The headstock of our balancing machine is a welded box that carries the spindle above its motor. This part is the side wall facing the operator. Measure x from the box's rear face and heights from the bed's ways.

**Neighbours**
- The front wall covers its end at x 482; the top plate lies on it at height 802.
- A back wall 20 thick, a foot 25 high and two ribs meet its inner face.
- A louvred cover, 416 x 314, is centred at x 245, height 239. Its M6 screws sit at x 55, 245 and 435, heights 100 and 378.

**Access through the wall**
- M16 holding-down bolts at x 110 and 380, 24 inside the wall, heads below height 50.
- Motor bolts and belt-tensioning nuts, between heights 25 and 125.

**Load:** the belts draw spindle and motor together with 1500 N.

Dry workshop with metal dust. We need 40 a year.

This wall ties the spindle's seats to the feet, yet a fitter must reach through it to bolts and belt nuts. A laser-cut S235 plate, 482 x 802 and 8 thick, does both and welds readily to its neighbours.

- **Opening:** 348 x 246, from x 71 to 419 and from height 116 to 362. Both holding-down bolts lie within its length, and a hand reaches down to them and to the motor's bolts.
- **Cover seat:** the opening is 34 smaller than the cover on every side. The six M6 threads sit in that border and have the full 8 mm of plate.
- **Strength:** strips 71 and 63 wide remain beside the opening. If this wall took all the belt pull, they would carry 1500 / (134 x 8) = 1.4 MPa.
- **Corners:** a radius of 20 avoids sharp notches in the opening.
- **Lower edge:** relieved by 6 over a length of 350.

The part in OpenSCAD (millimetres):

```openscad
// Headstock near side.

$fn = 96;

HEAD_L = 490;
HEAD_HALF = 362;
HEAD_H = 810;
HEAD_T = 8;
HEAD_RELIEF_H = 6;
HEAD_RELIEF_L = 350;
COVER_H = 314;
COVER_MID_H = 239;
COVER_EDGE = 18;
COVER_LAP = 34;
OPENING_R = 20;
SIDE_COVER_L = 416;
BOTH = [-1, 1];
eps = 0.01;

module cover_screws(length) {
    for (x = [-1, 0, 1], y = BOTH)
        translate([x * (length / 2 - COVER_EDGE), y * (COVER_H / 2 - COVER_EDGE)])
            circle(d = 6);
}

// Under a louvred cover
module service_opening(length) {
    offset(r = OPENING_R)
        square([length - 2 * (COVER_LAP + OPENING_R),
                COVER_H - 2 * (COVER_LAP + OPENING_R)], center = true);
    cover_screws(length);
}

module headstock_side() {
    difference() {
        square([HEAD_L - HEAD_T, HEAD_H - HEAD_T]);
        translate([(HEAD_L - HEAD_RELIEF_L) / 2, -eps])
            square([HEAD_RELIEF_L, HEAD_RELIEF_H + eps]);
        translate([HEAD_L / 2, COVER_MID_H])
            service_opening(SIDE_COVER_L);
    }
}

translate([0, -(HEAD_HALF - HEAD_T), 0])
    rotate([90, 0, 0])
        linear_extrude(HEAD_T)
            headstock_side();
```
